Please design the cover where the feedback cable enters a servo motor's encoder housing. Origin midway between its two screws on the housing's flat face; z outward, y toward the motor's front.

The face is 23 mm wide, from y = -9.5 to 11.8. The M2.5 x 8 screws stand at x = ±8, with washers 0.5 mm thick and 6 mm across, and enter by 2.7 mm. Wires come out of a lined 7 mm hole at y = -2.7. A rubber seal, 1.5 mm thick, should be held at 1.2 mm; its bush round the cable should end up 8.8 mm across.

The cable is 6 mm, its centre at z = 5.6, and must head for the motor's front. Another cover, centred on x = 0, stands in the way from y = 16.8; it is 21 mm wide there and widens to 29 mm. The pad under it is 30 mm wide, starts at y = 16.5 and stands 3.5 mm above our face. A six-sided ring on the cable, 7.4 mm across flats and 2 mm long, takes pull, push and twist.

Keep below z = 20. Hose water, about 100 °C. We build 20,000 a year.

A cable leaving straight ahead would run into the neighbouring cover at y = 16.8 mm, so the nose turns 45° aside and the cable starts its way round at once. Held straight at 45°, it would still catch that cover's near corner by over 1 mm and the pad's edge by 0.9 mm, so in the first 10 mm past the nose it must bend a little further aside and outward.

The cover is moulded in PBT with 30% glass, which keeps its shape at 100 °C. All hollows open toward the housing, so even the turned nose needs no slide.

Ears 4.8 mm thick rest on the housing, and the walls end 1.2 mm above it, which fixes the seal's squeeze at 20%. The raised part is 15 mm wide and 11.8 mm high with 1.6 mm walls, and is waisted round the screws to leave room for their washers.

Ribs in line with the nose lie 0.1 mm from the ring's flats and behind it, against twist and push. A 1 mm lip with a 6.8 mm opening holds the bush against a pull.

The model, in build123d:

```python
"""Encoder cover."""

import math
from build123d import *

DRAFT = 1.5
CORE_DRAFT = 3
BLEND = 0.8  # default for the edges of a core's floor
LEAD = 0.3  # lead-in chamfers
SEAL_GAP = 1.2
SMALL_CLEAR = 2.9
COVER_EAR_H = 4.8
COVER_WASHER_D = 6
COVER_WALL = 1.6
BUSH_WALL = 1.4
NOSE_LIP, NOSE_PLAY, BUSH_BACK = 1, 0.4, 0.5  # the lip before each bush, its play round the jacket; how far the bush stands inside
KEEPER_LOW, KEEPER_T, KEEPER_PLAY, KEEPER_LAP = 2.4, 1.4, 0.1, 0.5  # ribs beside and behind each crimp ring
POWER_W = 29
POWER_HIGH = 13
NOSE_LEAN = 4
SIGNAL_SPAN = 16
SIGNAL_W = 22
SIGNAL_BACK, SIGNAL_BODY_W, SIGNAL_HIGH, SIGNAL_AXIS = -7.6, 15, 11.8, 5.6
SIGNAL_BEND, SIGNAL_TURN, SIGNAL_FRONT, SIGNAL_NOSE = (0.8, 4), 45, 5, 6.5  # its nose turns aside to pass the neighbouring cover
SIGNAL_D = 6
CRIMP_WALL = 0.7
SIGNAL_CRIMP_L = 2


def lean(height, angle):
    return height * math.tan(math.radians(angle))


def half_section(points, rounds=(), radius=1):
    """A closed (radius, z) outline to revolve; the corners numbered in rounds get the radius."""
    with BuildSketch(Plane.XZ) as section:
        Polygon(*points, align=None)
        if rounds:
            fillet([v for v in section.vertices() if any(math.dist((v.X, v.Y), points[k]) < 1e-4 for k in rounds)], radius)
    return section.sketch


def drafted(sketch, z0, z1, angle=DRAFT):
    """The sketch at z0, extruded up or down to z1 and narrowing by the draft."""
    way = (0, 0, math.copysign(1, z1 - z0))
    with BuildPart() as block:
        extrude(sketch.moved(Location((0, 0, z0))), amount=abs(z1 - z0), dir=way)
        draft([face for face in block.faces() if abs(face.normal_at().Z) < 0.5], Plane((0, 0, z0), z_dir=way), angle)
    return block.part


def cored(sketch, z0, z1, angle=CORE_DRAFT, blend=BLEND):
    """The same as a pocket's core: the edges of its floor are blended."""
    with BuildPart() as core:
        add(drafted(sketch, z0, z1, angle))
        fillet(core.edges().filter_by_position(Axis.Z, z1 - 0.01, z1 + 0.01), blend)
    return core.part


def cored_pin(d, z0, z1, angle=DRAFT):
    """Half section of a pin that is d across at z0 and tapers toward z1."""
    return half_section([(0, z0), (d / 2, z0), (d / 2 - lean(abs(z1 - z0), angle), z1), (0, z1)])


def pins(places, d, z0, z1, angle=DRAFT):
    """Tapered pins at those places: bosses when added, cored holes when subtracted."""
    with BuildPart() as pin:
        revolve(cored_pin(d, z0, z1, angle), Axis.Z)
    return [pin.part.moved(Location(place)) for place in places]


def arch(width, axis, plane):
    """A round-topped section that stands on z = 0, with the cable's axis at that height."""
    with BuildSketch(plane) as section:
        with Locations((0, axis)):
            Circle(width / 2)
        foot = width / 2 + lean(axis, 2)
        Polygon((-foot, 0), (foot, 0), (width / 2, axis), (-width / 2, axis), align=None)
        Rectangle(2 * width, width, align=(Align.CENTER, Align.MAX), mode=Mode.SUBTRACT)
    return section.sketch


def nose(width, axis, start, end):
    """That section along +y, from start to end, where its face leans back."""
    with BuildPart() as bar:
        extrude(arch(width, axis, Plane.XZ.offset(-start)), amount=end - start + 1, dir=(0, 1, 0))
        split(bisect_by=Plane((0, end, axis), z_dir=(0, 1, lean(1, NOSE_LEAN))), keep=Keep.BOTTOM)
    return bar.part


SIGNAL_BUSH = SIGNAL_D + 2 * BUSH_WALL
SIGNAL_SCREWS = [(i * SIGNAL_SPAN / 2, 0) for i in (-1, 1)]
SIGNAL_BUSH_AT = SIGNAL_FRONT - COVER_WALL - BUSH_BACK
SIGNAL_JACKET = SIGNAL_BUSH_AT - SIGNAL_CRIMP_L
SIGNAL_WAY = Location((*SIGNAL_BEND, 0), (0, 0, SIGNAL_TURN))


def ring_keeper(jacket, axis, start, length):
    """Inside a cover: two ribs on the crimp ring's flats take a twist, and a forked rib behind it takes a push. The ring comes in from below."""
    back, flats = start - KEEPER_PLAY - KEEPER_T, jacket + 2 * (CRIMP_WALL + KEEPER_PLAY)
    with BuildPart() as ribs:
        with BuildSketch(mode=Mode.PRIVATE) as plan:
            with Locations((0, back)):
                Rectangle(POWER_W, start + length - back, align=(Align.CENTER, Align.MIN))
            with Locations((0, start - KEEPER_PLAY)):
                Rectangle(flats - 2 * lean(POWER_HIGH - axis, 1), POWER_W, align=(Align.CENTER, Align.MIN), mode=Mode.SUBTRACT)
        add(drafted(plan.sketch, POWER_HIGH, KEEPER_LOW, 1))
        extrude(arch(jacket - 2 * KEEPER_LAP, axis, Plane.XZ.offset(-start)), amount=2 * KEEPER_T, dir=(0, -1, 0), mode=Mode.SUBTRACT)
        with BuildSketch(Plane.XZ.offset(KEEPER_PLAY - start)):
            with Locations((0, KEEPER_LOW)):
                Trapezoid(flats + 4 * LEAD + 0.2, 3 * LEAD, 45, align=(Align.CENTER, Align.MIN))  # lead-in
        extrude(amount=length + 1, dir=(0, 1, 0), mode=Mode.SUBTRACT)
    return ribs.part


def signal_plan(inset=0.0):
    """The encoder cover's raised part: waisted at its screws, with the front turned aside."""
    half, front, back = SIGNAL_BODY_W / 2 - inset, SIGNAL_FRONT - inset, SIGNAL_BACK + inset
    right, left = [(SIGNAL_WAY * Location((side * (half - 1), front))).position for side in (1, -1)]
    with BuildSketch() as plan:
        Polygon((-half, back), (half, back), (half, right.Y - (half - right.X) / lean(1, SIGNAL_TURN)), (right.X, right.Y), (left.X, left.Y), (left.X, 0), (-half, 0), align=None)
        with Locations(*SIGNAL_SCREWS):
            Circle(COVER_WASHER_D / 2 + 0.1 + inset, mode=Mode.SUBTRACT)
        fillet(plan.vertices().group_by(Axis.Y)[0], 0.6 if inset > 0 else 1.2)
    return plan.sketch


def signal_hollow():
    with BuildPart() as hollow:
        add(cored(signal_plan(COVER_WALL), 0, SIGNAL_HIGH - COVER_WALL, 1, COVER_WALL / 4))
        with Locations(SIGNAL_WAY):
            add(ring_keeper(SIGNAL_D, SIGNAL_AXIS, SIGNAL_JACKET, SIGNAL_CRIMP_L), mode=Mode.SUBTRACT)
            add(nose(SIGNAL_BUSH, SIGNAL_AXIS, SIGNAL_BUSH_AT, SIGNAL_NOSE - NOSE_LIP))
            add(nose(SIGNAL_D + 2 * NOSE_PLAY, SIGNAL_AXIS, SIGNAL_FRONT - 1, SIGNAL_NOSE))
        add(drafted(signal_plan(-0.2), 0, SEAL_GAP, 2))
    return hollow.part


with BuildPart() as cover:
    with BuildSketch():
        RectangleRounded(SIGNAL_W, 7, 2.5)
    extrude(amount=COVER_EAR_H, taper=2)
    add(drafted(signal_plan(), 0, SIGNAL_HIGH, 1))
    with BuildSketch(Plane.YZ):
        with Locations((SIGNAL_BACK, SIGNAL_HIGH)):
            Rectangle(2, 2, rotation=45)  # bevel on the back edge
    extrude(amount=SIGNAL_W, both=True, mode=Mode.SUBTRACT)
    with Locations(SIGNAL_WAY):
        add(nose(SIGNAL_BUSH + 2 * COVER_WALL - 0.2, SIGNAL_AXIS, SIGNAL_FRONT - 1, SIGNAL_NOSE))
    add(signal_hollow(), mode=Mode.SUBTRACT)
    add(pins(SIGNAL_SCREWS, SMALL_CLEAR + 0.1, 0, COVER_EAR_H, 1), mode=Mode.SUBTRACT)

result = cover.part
```
